- Loose cooking vessel of an automatic stir-fry machine: 1 kg of food a batch, with room to toss it.
- Datum: the vessel's axis and the glass that it stands on.
- Heated from below by an induction coil 190 mm across, 3.5 kW.
- Two fixed arcs of radius 142.05 mm, 70.5 mm up, centre it by its wall.
- A lid comes down to 80.8 mm, with centring ramps at a radius of 148.6 mm.
- Soft blades follow the inside at 2 mm and are shaped to suit it. When the head opens, their outer edge at the front moves up to 0.24 mm forward for each millimetre of rise.
- The handle has two fixings 58.5 mm up, 11.5 degrees to each side of its middle. The cook lifts the full vessel by it, about 25 N.
- Food must not stick. 1,500 a year.

The coil needs a magnetic outside, and the food needs even heat. The sheet is therefore three-ply, 2 mm thick: 0.5 mm of 430 outside, 1.1 mm of aluminium to spread the heat, 0.4 mm of 304 inside, with a PTFE lining. The shape is round and open, so it is spun.

The flat is 196 mm across and covers the whole coil. An outside corner radius of 30 mm leads into the wall, so a blade can follow it without leaving a pocket.

The wall leans out by 17 degrees, 0.31 mm per millimetre. That is more than the blades' 0.24, so they come out without touching. At the arcs' height the wall's radius is 141.75 mm, which leaves 0.3 mm of play.

It is 80 mm high and holds about 4 litres. The rim turns out to 296 mm, just inside the lid's ramps, and stiffens the edge.

Two 6 mm holes square to the wall take the handle's studs.

The part in CadQuery (millimetres):

```python
"""Wok."""

import math
import cadquery as cq

cos = lambda degrees: math.cos(math.radians(degrees))
sin = lambda degrees: math.sin(math.radians(degrees))
tan = lambda degrees: math.tan(math.radians(degrees))
WOK_D, WOK_H, WOK_T = 296, 80, 2  # three-ply sheet: 0.5 of 430 outside, 1.1 of aluminium that spreads the heat, 0.4 of 304
WOK_FLAT_R, WOK_CORNER_R, WOK_FLARE, WOK_LIP_R = 98, 30, 17, 2
WOK_KNEE = WOK_FLAT_R + WOK_CORNER_R * tan((90 - WOK_FLARE) / 2)  # where floor and wall would meet
WOK_STUD_D = 6
WOK_STUD_Z = 58.5
WOK_STUD_ANGLE = 11.5


def on_arc(centre, radius, angle):
    """The point of a circle at an angle."""
    return (centre[0] + radius * cos(angle), centre[1] + radius * sin(angle))


wok_r = lambda z: WOK_KNEE + z * tan(WOK_FLARE)  # the wall's radius

# centres of the bends, and the angles at which they start, pass their middle and end
CORNER = (WOK_FLAT_R, WOK_CORNER_R)
CORNER_END = -WOK_FLARE
CORNER_MID = (CORNER_END - 90) / 2
LIP = (wok_r(WOK_H - WOK_T) + WOK_LIP_R * tan((90 - WOK_FLARE) / 2), WOK_H - WOK_T - WOK_LIP_R)
LIP_START = 180 - WOK_FLARE
LIP_MID = (LIP_START + 90) / 2
CORNER_IN_R = WOK_CORNER_R - WOK_T
LIP_TOP_R = WOK_LIP_R + WOK_T

wok = (
    cq.Workplane("XZ")
    # outside, from the floor to the rim
    .moveTo(0, 0)
    .lineTo(WOK_FLAT_R, 0)
    .threePointArc(on_arc(CORNER, WOK_CORNER_R, CORNER_MID), on_arc(CORNER, WOK_CORNER_R, CORNER_END))
    .lineTo(*on_arc(LIP, WOK_LIP_R, LIP_START))
    .threePointArc(on_arc(LIP, WOK_LIP_R, LIP_MID), on_arc(LIP, WOK_LIP_R, 90))
    .lineTo(WOK_D / 2, WOK_H - WOK_T)
    # inside, back to the middle
    .lineTo(WOK_D / 2, WOK_H)
    .lineTo(*on_arc(LIP, LIP_TOP_R, 90))
    .threePointArc(on_arc(LIP, LIP_TOP_R, LIP_MID), on_arc(LIP, LIP_TOP_R, LIP_START))
    .lineTo(*on_arc(CORNER, CORNER_IN_R, CORNER_END))
    .threePointArc(on_arc(CORNER, CORNER_IN_R, CORNER_MID), (WOK_FLAT_R, WOK_T))
    .lineTo(0, WOK_T)
    .close()
    .revolve(360, (0, 0, 0), (0, 1, 0))
)

stud_plane = cq.Plane(
    origin=(wok_r(WOK_STUD_Z), 0, WOK_STUD_Z),
    xDir=(0, 1, 0),
    normal=(cos(WOK_FLARE), 0, -sin(WOK_FLARE)),  # z points out of the wall
)
stud_hole = cq.Workplane(stud_plane).circle(WOK_STUD_D / 2).extrude(2 * WOK_T, both=True)
for s in (-1, 1):
    wok = wok.cut(stud_hole.rotate((0, 0, 0), (0, 0, 1), s * WOK_STUD_ANGLE))

result = wok
```
